A tabletop robot arm for schools has a hollow box at the front of its base, and this part is the wall that closes one end of it. Measured from the wall's centre, with x along it and z up, two cross walls 30 mm high butt on its inner face with round pegs of 3.22 mm, 2.8 mm long, at x = 6 and 30, z = ±6. Under it, at z = −15, lies a strip 3 mm thick that stands on the bench, with eleven 3.2 mm holes at a pitch of 6 mm, centred on x = 0 in line with the wall's middle. Pupils push it together by hand and build onto it with parts of the same pitch, 6 mm thick, and with a few axles that run in 4 mm holes. We need 2,000 a year.

The wall has to be a building part as well, so I make it a grid of 11 x 5 holes: 66 x 30 x 6 mm. It is injection moulded in ABS. A solid plate would sink round its holes, so each 3.2 mm hole has a ring with a 1 mm wall, standing on a 1.2 mm web at mid-thickness inside a 1.2 mm rim. Straight rings and rim would drag in the mould, so above a 0.4 mm foot, which holds the root fillets, their faces in the pockets, 2.4 mm deep, have 0.5° of draft, which takes 0.02 mm off each at the top; the holes stay straight for the pegs' grip.

Fourteen pegs stand on the edges and ends. Their axes lie in the middle plane, which is also the parting plane, so two mould plates form them without slides. At 2.8 mm long they stop 0.2 mm short of the bench under the 3 mm strip, and two pegs pushed into one 6 mm hole from both sides don't meet.

Four holes are 4 mm for axles and keep 1 mm of wall at the edge. The pegs are 3.22 mm in 3.2 mm holes. That grip is easily lost to moulding scatter, so the mould's pins are lapped to a gauge and the fit is proved on first shots.

CAD program (build123d, mm):

```python
"""Short wall block, drawn lying flat: x runs along the wall and y up it, where the brief has z."""

import functools
from build123d import *

PITCH = 6
BLOCK_T, BLOCK_WEB, BLOCK_RIM = 6, 1.2, 1.2  # web
RING_D, HOLE_D = 5.2, 3.2
WEB_R = 0.3  # at the roots of rings and rim
DRAFT = 0.5
BLOCK_LEAN = 0.021  # what the draft takes off rings and rim at the top, 2.4 mm above the web
BLOCK_FOOT = WEB_R + 0.1  # straight, for the fillets; the draft is cut above it
AXLE_RING_D, AXLE_COLUMNS = 7.2, (-36, 0, 36)
AXLE_HOLE_D = 4
PEG_L, PEG_CHAMFER = 2.8, 0.4
PEG_D = HOLE_D + 0.02  # an elastic hand fit, 30 N a peg; the block moulds' pins and peg cavities are lapped to a gauge
DIAMOND = (2.6, 5)  # diagonals of a diamond peg, along its row and across; it grips on two lands 1 mm wide
UP = (Align.CENTER, Align.CENTER, Align.MIN)


def row(count, pitch=PITCH):
    return [(k - (count - 1) / 2) * pitch for k in range(count)]


def level(part, z):
    """The flat faces of a part at one height."""
    return part.faces().filter_by(Plane.XY).filter_by_position(Axis.Z, z - 0.01, z + 0.01)


@functools.cache
def peg(diamond=False):
    along, across = (d / 2 for d in DIAMOND)
    with BuildPart() as part:
        Cylinder(PEG_D / 2, PEG_L, align=UP)
        chamfer(part.edges().group_by(Axis.Z)[-1], PEG_CHAMFER)
        if diamond:
            with BuildSketch():
                Polygon((along, 0), (0, across), (-along, 0), (0, -across))
            extrude(amount=PEG_L, mode=Mode.INTERSECT)
    return part.part


def axle_holes(long, columns=AXLE_COLUMNS):
    """The wider holes of a block five holes wide: along both edges, and one at each end."""
    return [(x, s * 2 * PITCH) for x in columns for s in (-1, 1)] + [(x, 0) for x in (row(long)[0], row(long)[-1])]


long = 11
wide = 5
axles = axle_holes(11, (0,))
end_pegs = None
gaps = ()
locator = None

length, width = long * PITCH, wide * PITCH
plain = [(x, y) for x in row(long) for y in row(wide) if (x, y) not in axles]
depth = (BLOCK_T - BLOCK_WEB) / 2
mouth = depth + 0.05  # the cut runs out just past the top
with BuildPart() as pocket:  # the drafted room round the rings on one side, above their feet; z from the web's face
    with BuildSketch(Plane.XY.offset(mouth)):
        Rectangle(length - 2 * (BLOCK_RIM - BLOCK_LEAN), width - 2 * (BLOCK_RIM - BLOCK_LEAN))
    extrude(amount=BLOCK_FOOT - mouth, taper=DRAFT)
    for centres, d in ((plain, RING_D), (axles, AXLE_RING_D)):
        with Locations(centres):
            Cone(d / 2, d / 2 - 2 * BLOCK_LEAN, 2 * depth, align=UP, mode=Mode.SUBTRACT)
with BuildPart() as block:
    with BuildSketch():
        Rectangle(length, width)
        Rectangle(length - 2 * BLOCK_RIM, width - 2 * BLOCK_RIM, mode=Mode.SUBTRACT)
        with Locations(plain):
            Circle(RING_D / 2)
        if axles:
            with Locations(axles):
                Circle(AXLE_RING_D / 2)
            Rectangle(length, width, mode=Mode.INTERSECT)
    extrude(amount=BLOCK_T / 2, both=True)
    Box(length, width, BLOCK_WEB)
    web = level(block, -BLOCK_WEB / 2) + level(block, BLOCK_WEB / 2)
    fillet(web.filter_by(lambda face: face.area > BLOCK_WEB ** 2).edges(), WEB_R)  # the nooks beside the wider rings are too small for it
    with Locations([Plane((0, 0, s * BLOCK_WEB / 2), x_dir=(1, 0, 0), z_dir=(0, 0, s)) for s in (-1, 1)]):
        add(pocket.part, mode=Mode.SUBTRACT)
    with BuildSketch():
        with Locations(plain):
            Circle(HOLE_D / 2)
        if axles:
            with Locations(axles):
                Circle(AXLE_HOLE_D / 2)
    extrude(amount=BLOCK_T, both=True, mode=Mode.SUBTRACT)
    edge = [Plane((x, s * width / 2, 0), x_dir=(1, 0, 0), z_dir=(0, s, 0)) for x in row(long)[1::2] if x not in gaps for s in (-1, 1)]
    ends = [Plane((s * length / 2, y, 0), x_dir=(0, 1, 0), z_dir=(s, 0, 0)) for y in (row(wide)[1::2] if end_pegs is None else end_pegs) for s in (-1, 1)]
    diamonds = [plane for plane in edge if locator is not None and plane.origin.X != locator]
    with Locations([plane for plane in edge + ends if plane not in diamonds]):
        add(peg())
    if diamonds:
        with Locations(diamonds):
            add(peg(diamond=True))

result = block.part
```
